This is the fixed foot of a robot arm, between the floor plate and the first axis. Datum: axis at floor-plate level, x forward.

- Floor plate: M24 threads, 30 deep, at (±365, ±290) and (±290, ±365), for 60 mm bolts. Anchors at ±450 stay reachable.
- Reducer output: face at z = 185, 440 diameter, twelve M16 threads on 390, first at 15°. Its turning case, 460 across, ends at z = 190.
- A turning cable tube, 98 in diameter, hangs down to z = 160.
- Connector panel, 260 x 116, upright at x = -356, centred at z = 92: M6 at y = 0 and ±118, 48 above and below centre. Its sockets and a 110 deep module need a 210 x 76 opening.
- An M8 earth point.
- Moment 28 kN m, torque 12 kN m. 15 a year.

A hollow cone joins the wide foot to the narrower reducer with little bending in its walls. It also leaves room for cables and screw heads. With a box for the panel on one side, that is a casting; 15 a year suits sand moulds with one core. Ductile iron gives stiffness.

The cone's wall grows from about 18 mm at the foot to 29 at the top, so the metal freezes toward its risers. Bending stress at the panel opening is only about 28,000 N m x 0.33 m / 0.0017 m⁴ = 5 MPa.

The foot is 32 mm thick, and 31 under the bolt heads, which puts 29 mm of each M24 bolt into the floor plate. On top, a recess 4 mm deep centres the reducer, over a 32 mm flange. Its screws go in from below, before the base is set down. The top ends at 189, 1 mm under the turning case. A 150 mm hole leaves 26 mm round the cable tube.

The foot's underside, the reducer seat and the panel face are machined. On rough cast skin, the heads of the M24 bolts and M16 screws could tilt and lose tension. So these 20 holes have spot faces under the heads, 48 mm across for M24 and 26 for M16, and 1 mm deep to clean up the skin. At more than 2 mm, the M24 bolts would reach past the floor plate's 30 mm of thread.

The part in FreeCAD (millimetres):

```python
"""Base."""

import math
import FreeCAD as App
import Part
from FreeCAD import Vector

X, Y, Z = Vector(1, 0, 0), Vector(0, 1, 0), Vector(0, 0, 1)
PITCH = {3: 0.5, 4: 0.7, 5: 0.8, 6: 1, 8: 1.25, 10: 1.5, 12: 1.75, 16: 2, 20: 2.5, 24: 3}
CLEAR = {3: 3.4, 4: 4.5, 5: 5.5, 6: 6.6, 8: 9, 10: 11, 12: 13.5, 16: 17.5, 20: 22, 24: 25}
SINK = {3: 6.5, 4: 8, 5: 10, 6: 11, 8: 15, 10: 18, 12: 20, 16: 26, 20: 33, 24: 48}
DRAFT = 1.5
STOCK = 3


class Bolts:
    def __init__(self, m, length, spots, grip):
        self.m, self.length, self.spots, self.grip = m, length, spots, grip


def face_at(origin, normal, across=None):
    """A joint face: a plane whose x runs along the piece's x where it can, else along its y."""
    x_dir = across or (Y if abs(normal.x) > 0.9 else X)
    return App.Placement(Vector(*origin), App.Rotation(x_dir, normal.cross(x_dir), normal, "ZXY"))


def polar(r, angle):
    return r * math.cos(math.radians(angle)), r * math.sin(math.radians(angle))


def circle(count, pcd, first=None):
    """Places on a pitch circle; they straddle the x axis unless the first angle is given."""
    return tuple(polar(pcd / 2, (180 / count if first is None else first) + 360 * k / count) for k in range(count))


def grid(us, vs):
    return tuple((u, v) for u in us for v in vs)


def outline(points, inset=0):
    """A wire through counterclockwise corners (u, v) or (u, v, radius), moved inwards by the inset."""
    corners = []
    for i, p in enumerate(points):
        before, after = points[i - 1], points[(i + 1) % len(points)]
        a = Vector(p[0] - before[0], p[1] - before[1], 0).normalize()
        b = Vector(after[0] - p[0], after[1] - p[1], 0).normalize()
        bend, along = a.x * b.y - a.y * b.x, a.dot(b)
        corner = Vector(p[0], p[1], 0) + Vector(-a.y - b.y, a.x + b.x, 0) * (inset / (1 + along))
        r = p[2] if len(p) > 2 else 0
        if r:
            r -= math.copysign(inset, bend)
        reach = r * abs(bend) / (1 + along)
        middle = corner + (b - a).normalize() * (r / math.sqrt((1 + along) / 2) - r)
        corners.append((corner - a * reach, middle, corner + b * reach, r))
    edges = []
    for i, (start, middle, end, r) in enumerate(corners):
        if r:
            edges.append(Part.Arc(start, middle, end).toShape())
        edges.append(Part.LineSegment(end, corners[(i + 1) % len(corners)][0]).toShape())
    return Part.Wire(edges)


def oblong(u0, u1, v0, v1, r=0):
    return [(u0, v0, r), (u1, v0, r), (u1, v1, r), (u0, v1, r)]


def slab(shape, at, z0, z1, taper=0):
    """Extrudes an outline on a plane, from z0 to z1 along its normal."""
    bottom = outline(shape)
    if taper:
        top = outline(shape, (z1 - z0) * math.tan(math.radians(taper)))
        top.translate(Vector(0, 0, z1 - z0))
        solid = Part.makeLoft([bottom, top], True, True)
    else:
        solid = Part.Face(bottom).extrude(Vector(0, 0, z1 - z0))
    return solid.transformed((at * App.Placement(Vector(0, 0, z0), App.Rotation())).toMatrix())


def turn(profile):
    """Revolves a profile of (radius, height) about the z axis."""
    upright = App.Placement(Vector(0, 0, 0), App.Rotation(X, 90))
    face = Part.Face(outline(profile)).transformed(upright.toMatrix())
    return face.revolve(Vector(0, 0, 0), Z, 360)


def rods(at, spots, d, z0, z1):
    """Cylinders on a plane, from z0 to z1 along its normal."""
    normal = at.Rotation.multVec(Z)
    return [Part.makeCylinder(d / 2, z1 - z0, at.multVec(Vector(u, v, z0)), normal) for u, v in spots]


def thread_depth(bolts):
    return math.ceil(bolts.length - bolts.grip + 4 * PITCH[bolts.m])


def tapped(at, bolts):
    """The tapped holes behind a joint face."""
    return rods(at, bolts.spots, bolts.m, -thread_depth(bolts), 0)


def cleared(at, bolts):
    """The clearance holes in front of a joint face."""
    return rods(at, bolts.spots, CLEAR[bolts.m], 0, bolts.grip + 1)


CARRIER = 440
OUTPUT = Bolts(16, 60, circle(12, 390), 32)
RECESS = 4  # how deep a carrier sits in the link that it drives

FOOT = 830
FOOT_T = 32
SPOT = 1  # how deep the spot faces under the screws' heads go into the cast skin
BASE_TOP = 189
FOOT_FACE = App.Placement()
FOOT_BOLTS = Bolts(24, 60, grid((-365, 365), (-290, 290)) + grid((-290, 290), (-365, 365)), FOOT_T)
BASE_CONE = [(0, 0), (352, 0), (350, FOOT_T), (262, BASE_TOP - 24, 40), (258, BASE_TOP + STOCK, 6), (0, BASE_TOP + STOCK)]
BASE_ROOM = [(0, -STOCK), (322, -STOCK), (320, 45, 20), (235, BASE_TOP - RECESS - OUTPUT.grip, 20), (0, BASE_TOP - RECESS - OUTPUT.grip)]  # the cone thickens toward its risers
BASE_HOLE = 150
A1_CARRIER = face_at((0, 0, BASE_TOP - RECESS), -Z)
PANEL_FACE, PANEL_WINDOW, PANEL_T = face_at((-356, 0, 92), -X), (210, 76), 4
PANEL_SCREWS = Bolts(6, 16, grid((-118, 0, 118), (-48, 48)), PANEL_T)
EARTH_FACE, EARTH_SCREW = face_at((-345, 200, FOOT_T), Z, -X), Bolts(8, 16, ((0, 0),), 2)


def base_outside():
    half = FOOT / 2
    quarter = [(half - 52, 130, 150), (half, 265, 40), (half, 340, 40), (340, half, 40), (265, half, 40), (130, half - 52, 150)]
    points = []
    for k in range(4):
        quarter_turn = App.Rotation(Z, 90 * k)
        for u, v, r in quarter:
            p = quarter_turn.multVec(Vector(u, v, 0))
            points.append((p.x, p.y, r))
    foot = slab(points, FOOT_FACE, -STOCK, FOOT_T, DRAFT)
    cone = turn(BASE_CONE)
    pad = slab(oblong(PANEL_FACE.Base.x - STOCK - 4, -200, -138, 138, 12), FOOT_FACE, 0, 154, DRAFT)
    return foot.fuse(cone).fuse(pad).removeSplitter()


def base_inside():
    room = turn(BASE_ROOM)
    hole = turn([(0, 100), (BASE_HOLE / 2 + 3, 100), (BASE_HOLE / 2, BASE_TOP + STOCK), (0, BASE_TOP + STOCK)])
    window = slab(oblong(-PANEL_WINDOW[0] / 2, PANEL_WINDOW[0] / 2, -PANEL_WINDOW[1] / 2, PANEL_WINDOW[1] / 2, 12), PANEL_FACE, -160, 10)
    return room.fuse(hole).fuse(window).removeSplitter()


def make_base():
    base = base_outside().cut(base_inside())
    base = base.cut(Part.makeBox(2 * FOOT, 2 * FOOT, 10, Vector(-FOOT, -FOOT, -10)))
    base = base.cut(Part.makeBox(2 * FOOT, 2 * FOOT, 10, Vector(-FOOT, -FOOT, BASE_TOP)))
    base = base.cut(slab(oblong(-150, 150, -70, 60), PANEL_FACE, 0, 20))

    # The recess, its lead-in chamfer and the screw holes for the reducer's carrier
    base = base.cut(Part.makeCylinder(CARRIER / 2, RECESS, Vector(0, 0, BASE_TOP - RECESS)))
    base = base.cut(Part.makeCone(CARRIER / 2, CARRIER / 2 + 1, 1, Vector(0, 0, BASE_TOP - 1)))

    for at, bolts in ((FOOT_FACE, FOOT_BOLTS), (A1_CARRIER, OUTPUT)):
        base = base.cut(cleared(at, bolts))
        base = base.cut(rods(at, bolts.spots, SINK[bolts.m], bolts.grip - SPOT, bolts.grip + 1))
    base = base.cut(tapped(PANEL_FACE, PANEL_SCREWS))
    base = base.cut(tapped(EARTH_FACE, EARTH_SCREW))
    return base.removeSplitter()


result = make_base()
Part.show(result)
```
